This is the base of a server tray that carries one disk drive. x runs from the centreline, y forward from the front screen's rear face, z up from the base's underside.

1. The drive is 101.35 to 101.85 mm wide, weighs 800 g and spans y −165 to −18 on a 0.5 mm insulating sheet. Its side holes are at y −136.5 and −34.9, 6.35 above its underside. Screws (6-32) clamp it through this part with 860 N each and must close any side gap.
2. Cast rails stand outside, inner faces at x ±51.8. Each has five 2.4 mm pegs at y −20, −43.5, −78, −113.5 and −143.5, z 7.3, upset inside without touching the drive.
3. The screen's flange lies on top, y 0 to 11.8, with a 2.65 hole at (−30, 7) and a 2.65 × 3.5 slot at (30, 7).
4. Left of x −46, hooks sweep 9.3 mm around (−47.1, 14.4).
5. At most 100 g; 500,000 a year.

One fixed pocket cannot grip drives that differ by 0.5 mm. I make the base from 0.8 mm galvanised steel in a progressive die, with walls 102 mm apart, and hang the right wall on four S-shaped links. Each link is a bar 1.4 mm wide and 12.7 long that yields at roughly 15 N, far below the screws' 860 N.

The walls are 11.6 mm high, enough for the drive holes (4.1 mm) and the peg holes. Those are 2.8 mm, countersunk to 3.7 inside so that the upset pegs end flush.

Eight windows and fifteen columns of slots take out about 44 g; a plain floor would break the 100 g limit. Two round holes serve as pilots in the die. Slots at the walls' front ends relieve the bends.

Two half-sheared pips, 2.5 mm across and 0.4 high, locate the screen. The front left corner is cut back to y 4.5, clear of the hooks.

The part in FreeCAD (millimetres):

```python
"""Pan."""

import math

import FreeCAD as App
import Part
from FreeCAD import Vector

POCKET_X, DRIVE_END = 51, -165
PAN_T, PAN_R, FILM_T = 0.8, 0.65, 0.5  # the film lifts the drive's edges clear of the bends
DRIVE_HOLES = [(DRIVE_END + y, PAN_T + FILM_T + 6.35) for y in (28.5, 130.1)]
DRIVE_HOLE_D = 4.1
FLOOR_X, WALL_X, WALL_TOP = POCKET_X - PAN_R, POCKET_X + PAN_T, 11.6
WALL_FRONT, PAN_REAR, PAN_FRONT, RELIEF = -6.2, -157.6, 11.8, 1.1
TAB_X, TAB_L = 3.3, 5
WINDOW, WINDOW_PITCH, WINDOW_AT = (26.3, 17.4), (30.3, 21), (-34.1, -14.5)
SLOT_W, SLOT_PITCH, SLOT_STEP, SLOT_AT = 3, 6, 15, (-46.3, -65.2)
LONG, HALVES, THIRDS, SHORT = [(0, 4), (4, 6)], [(0, 3), (3, 6)], [(0, 2), (2, 5), (5, 6)], [(0, 1), (2, 3), (5, 6)]
SLOT_COLUMNS = [LONG, HALVES, THIRDS, HALVES, LONG, HALVES, THIRDS, SHORT, SHORT, HALVES, THIRDS, HALVES, LONG, HALVES, THIRDS]
PILOTS, PILOT_D = [(-1.3, -85.8), (-1.3, -130.6)], 5
GAP_X, GAP_W, GAP_L, GAP_PITCH, GAP_Y = 42.6, 3.6, 26.5, 44.2, -81.4
LINK_SLIT, LINK_END = 1.1, 2.5  # four S-shaped links let the right wall follow the drive's width; its cast rail keeps it upright
LINK_R = 5
PIPS, PIP_D, PIP_H = [(-30, 7), (30, 7)], 2.5, 0.4  # half shears that locate the shield for welding
STAKES = [(y, 7.3) for y in (-20, -43.5, -78, -113.5, -143.5)]
STAKE_HOLE_D = 2.8
STAKE_HEAD_D = 3.7
CORNER = [(-WALL_X, 4.5), (-46, 4.5), (-40.7, 10)]  # clears the lever's hooks


def outline(*corners):
    """A plate PAN_T thick through corners (u, v) or (u, v, radius)."""
    points = [Vector(c[0], c[1], 0) for c in corners]
    plate = Part.Face(Part.makePolygon(points + points[:1])).extrude(Vector(0, 0, PAN_T))
    for u, v, radius in (c for c in corners if len(c) == 3):
        middle = Vector(u, v, PAN_T / 2)
        edge = min(plate.Edges, key=lambda e: e.CenterOfMass.distanceToPoint(middle))
        plate = plate.makeFillet(radius, [edge])
    return plate


def rounded_rect(x, y, width, length, radius):
    """A plate PAN_T thick, centred on (x, y)."""
    u, v = width / 2, length / 2
    return outline((x - u, y - v, radius), (x + u, y - v, radius), (x + u, y + v, radius), (x - u, y + v, radius))


def slot(x, y, length, width, angle=0):
    """A round-ended plate PAN_T thick, centred on (x, y), length over its ends."""
    r, s = width / 2, (length - width) / 2
    wire = Part.Wire([
        Part.LineSegment(Vector(-s, -r, 0), Vector(s, -r, 0)).toShape(),
        Part.Arc(Vector(s, -r, 0), Vector(s + r, 0, 0), Vector(s, r, 0)).toShape(),
        Part.LineSegment(Vector(s, r, 0), Vector(-s, r, 0)).toShape(),
        Part.Arc(Vector(-s, r, 0), Vector(-s - r, 0, 0), Vector(-s, -r, 0)).toShape(),
    ])
    plate = Part.Face(wire).extrude(Vector(0, 0, PAN_T))
    plate.rotate(Vector(0, 0, 0), Vector(0, 0, 1), angle)
    plate.translate(Vector(x, y, 0))
    return plate


def floor_openings(floor):
    windows = [
        rounded_rect(WINDOW_AT[0] + i * WINDOW_PITCH[0], WINDOW_AT[1] - j * WINDOW_PITCH[1], *WINDOW, 1)
        for i in range(3) for j in range(3) if (i, j) != (1, 2)
    ]
    slots = []
    for i, column in enumerate(SLOT_COLUMNS):
        for first, last in column:
            slots.append(slot(SLOT_AT[0] + i * SLOT_PITCH, SLOT_AT[1] - (first + last) * SLOT_STEP / 2,
                              (last - first) * SLOT_STEP - SLOT_W, SLOT_W, 90))
    gaps = [rounded_rect(GAP_X + GAP_W / 2, GAP_Y + i * GAP_PITCH, GAP_W, GAP_L, 0.5) for i in (-1, 0, 1)]
    pilots = [Part.makeCylinder(PILOT_D / 2, PAN_T, Vector(x, y, 0)) for x, y in PILOTS]
    return floor.cut(windows).cut(slots).cut(gaps).cut(pilots)


root, link_l = WALL_FRONT + RELIEF, GAP_PITCH - GAP_L

floor = outline(
    (-FLOOR_X, PAN_REAR), (TAB_X, PAN_REAR, 0.5), (TAB_X, PAN_REAR - TAB_L, 2), (GAP_X, PAN_REAR - TAB_L, 2),
    (GAP_X, PAN_REAR + LINK_R + 1), (GAP_X + LINK_SLIT, PAN_REAR + LINK_R + 1), (GAP_X + LINK_SLIT, PAN_REAR, LINK_R),
    (FLOOR_X, PAN_REAR), (FLOOR_X, root), (WALL_X, root, 0.5), (WALL_X, PAN_FRONT, 0.5),
    (CORNER[2][0], PAN_FRONT, 0.5), CORNER[2], CORNER[1], (*CORNER[0], 0.5), (-WALL_X, root, 0.5), (-FLOOR_X, root),
)
floor = floor_openings(floor)
for i, way in enumerate((-1, -1, 1, 1)):  # two slits leave each link
    y, reach = GAP_Y + (i - 1.5) * GAP_PITCH, 2 if i < 3 else RELIEF
    for x, side in ((GAP_X + LINK_SLIT / 2, way), (GAP_X + GAP_W - LINK_SLIT / 2, -way)):
        floor = floor.cut(slot(x, y + side * (LINK_END + reach) / 2, link_l - LINK_END + reach, LINK_SLIT, 90))
for x0, x1 in ((GAP_X, WALL_X + 1), (-WALL_X - 1, -FLOOR_X + RELIEF)):  # bend reliefs
    floor = floor.cut(slot((x0 + x1) / 2, WALL_FRONT + RELIEF / 2, x1 - x0, RELIEF))
for x, y in PIPS:
    floor = floor.fuse(Part.makeCylinder(PIP_D / 2, PAN_T + PIP_H, Vector(x, y, 0)))
    floor = floor.cut(Part.makeCylinder(PIP_D / 2, PIP_H, Vector(x, y, 0)))

# left wall with its bend, pierced from the inside
bend_r, diagonal = PAN_R + PAN_T, math.sqrt(0.5)
outer_start, outer_end = Vector(-FLOOR_X, WALL_FRONT, 0), Vector(-WALL_X, WALL_FRONT, bend_r)
outer_middle = Vector(-FLOOR_X - bend_r * diagonal, WALL_FRONT, bend_r * (1 - diagonal))
outer_top, inner_top = Vector(-WALL_X, WALL_FRONT, WALL_TOP), Vector(-POCKET_X, WALL_FRONT, WALL_TOP)
inner_start, inner_end = Vector(-POCKET_X, WALL_FRONT, bend_r), Vector(-FLOOR_X, WALL_FRONT, PAN_T)
inner_middle = Vector(-FLOOR_X - PAN_R * diagonal, WALL_FRONT, bend_r - PAN_R * diagonal)
profile = Part.Wire([
    Part.Arc(outer_start, outer_middle, outer_end).toShape(),
    Part.LineSegment(outer_end, outer_top).toShape(),
    Part.LineSegment(outer_top, inner_top).toShape(),
    Part.LineSegment(inner_top, inner_start).toShape(),
    Part.Arc(inner_start, inner_middle, inner_end).toShape(),
    Part.LineSegment(inner_end, outer_start).toShape(),
])
wall = Part.Face(profile).extrude(Vector(0, PAN_REAR - WALL_FRONT, 0))
outward = Vector(-1, 0, 0)
for y, z in DRIVE_HOLES:
    wall = wall.cut(Part.makeCylinder(DRIVE_HOLE_D / 2, PAN_T, Vector(-POCKET_X, y, z), outward))
for y, z in STAKES:
    at = Vector(-POCKET_X, y, z)
    wall = wall.cut(Part.makeCylinder(STAKE_HOLE_D / 2, PAN_T, at, outward))
    wall = wall.cut(Part.makeCone(STAKE_HEAD_D / 2, STAKE_HEAD_D / 2 - PAN_T, PAN_T, at, outward))

result = floor.fuse(wall).fuse(wall.mirror(Vector(0, 0, 0), Vector(1, 0, 0))).removeSplitter()
Part.show(result)
```
